This piece ends a link of a long sensor arm, more than half a metre from a shoulder drive with little torque to spare, and holds the pivot pin rigidly. Datum: the pivot axis, at the face toward the neighbouring link. The 25 mm pin enters there, its collar against the face, and a locknut of 32 mm diameter draws it up from inside. The link's tube end has a 70 mm neck with four M6 screws on a 50 mm circle. It seats on a plane 35 mm from the pivot axis, its centreline 59 mm from the face. A cap with a 47 mm spigot and four M4 screws on an 86 mm circle closes the far end. The neighbouring link loads the pin with 1 kN, jolts included, 61 mm outside the datum face. Fifteen are needed a year.

At 35 mm from the axis, a 100 mm cylinder is 71 mm wide, just enough for the 70 mm neck. That fixes the diameter. The length is 111 mm, so the neck, which spans 24 to 94 mm, has metal at both ends. I turn it from aluminium 6061-T6 and mill the socket.

The pin sits in a 25 mm bore, 40 mm long. With 1 kN acting 81 mm from the middle of that bore, the edge pressure is 1,000 / (25 × 40) + 6 × 81,000 / (25 × 40²) = 13 MPa, which aluminium bears easily. Beyond that the bore opens to 47 mm, for the nut, its spanner and the cap's spigot.

Mass out here costs shoulder torque. Three curved pockets, 20 mm wide and 105 mm deep, take out about 0.8 kg. They leave 3 mm to the bore, 3.5 mm to the outside and a 6 mm floor. The side under the tube stays solid for its threads, and the cap covers the pockets.

The model, in CadQuery:

```python
"""Pin drum."""

import math
import cadquery as cq

LINK_OFFSET = 60  # each plane of links from the middle
NECK_D = 70
SOCKET_CIRCLE = 50
DRUM_D, DRUM_L, DRUM_SEAT, DRUM_GAP = 100, 111, 35, 1
CAP_CIRCLE = 86
PIVOT_BEARING = (25, 47, 12)
PITCH = {4: 0.7, 6: 1.0}


def blind_taps(body, mouths, d, depth):
    """Blind threads, with the tap drill two and a half pitches deeper."""
    threads = mouths.circle(d / 2).extrude(-depth)
    drills = mouths.circle(round(d - PITCH[d], 1) / 2).extrude(-(depth + 2.5 * PITCH[d]))
    return body.cut(threads).cut(drills)


SOCKET_Z = LINK_OFFSET - DRUM_GAP
PIN_SEAT = 40
KIDNEY_R, KIDNEY_W, KIDNEY_ARC, KIDNEY_DEPTH = 36.5, 20, 52, 105
PIN_DRUM = [
    (DRUM_D - 2, 0),
    (DRUM_D, 1),
    (DRUM_D, DRUM_L - 0.5),
    (DRUM_D - 1, DRUM_L),
    (PIVOT_BEARING[1] + 1, DRUM_L),
    (PIVOT_BEARING[1], DRUM_L - 0.5),
    (PIVOT_BEARING[1], PIN_SEAT),
    (25, PIN_SEAT),
    (25, 0.5),
    (26, 0),
]


def polar(r, angle):
    a = math.radians(angle)
    return (r * math.cos(a), r * math.sin(a))


def kidney(middle):
    """A pocket along an arc, with round ends."""
    inner, outer = KIDNEY_R - KIDNEY_W / 2, KIDNEY_R + KIDNEY_W / 2
    start, end = middle - KIDNEY_ARC / 2, middle + KIDNEY_ARC / 2
    return (
        cq.Workplane("XY", origin=(0, 0, DRUM_L))
        .moveTo(*polar(outer, start))
        .threePointArc(polar(outer, middle), polar(outer, end))
        .tangentArcPoint(polar(inner, end), relative=False)
        .threePointArc(polar(inner, middle), polar(inner, start))
        .tangentArcPoint(polar(outer, start), relative=False)
        .close()
        .extrude(-KIDNEY_DEPTH)
    )


drum = (
    cq.Workplane("XZ")
    .polyline([(d / 2, z) for d, z in PIN_DRUM])
    .close()
    .revolve(360, (0, 0, 0), (0, 1, 0))
)

# A register for a tube end's neck, with its four threads
socket = cq.Workplane("YZ", origin=(DRUM_SEAT, 0, SOCKET_Z))
drum = drum.cut(socket.circle(NECK_D / 2).extrude(30))
drum = blind_taps(drum, socket.polarArray(SOCKET_CIRCLE / 2, 45, 360, 4), 6, 11)

for middle in (90, 180, 270):  # lightening pockets
    drum = drum.cut(kidney(middle))

cap = cq.Workplane("XY", origin=(0, 0, DRUM_L))
drum = blind_taps(drum, cap.polarArray(CAP_CIRCLE / 2, 45, 360, 4), 4, 9)

result = drum
```
